- One of two identical shoes in a centrifugal clutch. They must stay in at idle, and swing out to drive a drum at working speed.
- Datum: crank axis at x 0, y 0. The second shoe is this one turned by 180 degrees.
- Pivot: a 9 mm bolt shoulder at x 21, y 0, 8.4 mm long between its end faces.
- Drum: 64 mm bore, to be met after a swing of 2.5 degrees.
- Return spring: 9.5 mm outside, 1.8 mm wire, along the y axis; its hooks pull at y ±19 with about 100 N.
- Torque: 1.6 N·m through both shoes, so 25 N of friction on each at 32 mm radius.
- Speed up to 11,000 rpm; dry, dusty and hot when slipping.
- 80,000 a year.

The shoe needs weight, a wearing face and a flat profile that repeats 80,000 times a year. Pressed and sintered steel suits all three, since every feature can be formed along one axis.

The body is 8 mm thick, which leaves 0.4 mm of end play on the bolt. The pivot hole is 9.25 mm, for free swing.

The friction face spans a quarter of the drum. It has the drum's own 32 mm radius, set back by the 2.5 degree swing, so it lies flat when the shoe is out. The rest of the arm stays at 29.5 mm radius, clear of the drum.

At mid-thickness a 3 mm web with a 2.2 mm hole takes the spring's hook. Recesses on both sides make room for the hook and coils.

The arm's far end has a flat 8.5 mm above the centreline. It rests on the other shoe's round pivot end, also of 8.5 mm radius, which stops both shoes at rest.

The part in CadQuery (millimetres):

```python
"""Clutch shoe."""

from math import cos, radians, sin, sqrt
import cadquery as cq

shoe_pivot = 21
shoe_bolt_d = 9
shoe_h = 8
shoe_web = 3
shoe_swing = 2.5
shoe_hook = 19
drum_d = 64

arm_r = 59 / 2
inner_r = 42 / 2
boss_r = 17 / 2
arm_end = 8.5


def turn(point, angle, about=(0, 0)):
    a = radians(angle)
    return about[0] + point[0] * cos(a) - point[1] * sin(a), about[1] + point[0] * sin(a) + point[1] * cos(a)


def lining_corner(side):
    """Where the lining's 45 degree end meets its outer face."""
    along = (side * lining_x + lining_y) / sqrt(2)
    r = along + sqrt(along**2 - lining_x**2 - lining_y**2 + (drum_d / 2) ** 2)
    return side * r / sqrt(2), r / sqrt(2)


# At rest. The lining lies on the drum once the shoe has swung out.
lining_x, lining_y = turn((-shoe_pivot, 0), shoe_swing, (shoe_pivot, 0))
hook_x = sqrt(inner_r**2 - shoe_hook**2)
boss_x = (inner_r**2 + shoe_pivot**2 - boss_r**2) / (2 * shoe_pivot)
boss_y = sqrt(inner_r**2 - boss_x**2)

shoe = (
    cq.Workplane("XY")
    .moveTo(shoe_pivot + boss_r, 0)
    .threePointArc(turn((arm_r, 0), 22.5), turn((arm_r, 0), 45))
    .lineTo(*lining_corner(1))
    .threePointArc((lining_x, lining_y + drum_d / 2), lining_corner(-1))
    .lineTo(*turn((arm_r, 0), 135))
    .threePointArc(turn((arm_r, 0), 150), (-sqrt(arm_r**2 - arm_end**2), arm_end))
    .lineTo(-sqrt(inner_r**2 - arm_end**2), arm_end)
    .threePointArc(turn((inner_r, 0), 135), (-hook_x, shoe_hook))
    .lineTo(hook_x, shoe_hook)
    .threePointArc(turn((inner_r, 0), 45), (boss_x, boss_y))
    .threePointArc((shoe_pivot, -boss_r), (shoe_pivot + boss_r, 0))
    .close()
    .extrude(shoe_h)
    .edges("|Z and (not >X)")  # the arm runs smoothly into the pivot boss at >X
    .fillet(0.6)
)

hook_recess = (
    cq.Workplane("XY")
    .box(10.5, 12, (shoe_h - shoe_web) / 2, centered=(True, True, False))
    .edges("|Z")
    .fillet(2)
    .translate((0, shoe_hook, 0))
)

# a web that the spring's hook goes round
hook_web = (
    cq.Workplane("XY")
    .box(4.9, 4, shoe_web)
    .edges("|Z")
    .fillet(1)
    .translate((0, shoe_hook, shoe_h / 2))
)

bolt_hole = cq.Workplane("XY").center(shoe_pivot, 0).circle((shoe_bolt_d + 0.25) / 2).extrude(shoe_h)
hook_hole = cq.Workplane("XY").center(0, shoe_hook + 1.1).circle(2.2 / 2).extrude(shoe_h)

result = (
    shoe.cut(hook_recess)
    .cut(hook_recess.translate((0, 0, (shoe_h + shoe_web) / 2)))
    .union(hook_web)
    .cut(bolt_hole)
    .cut(hook_hole)
)
```
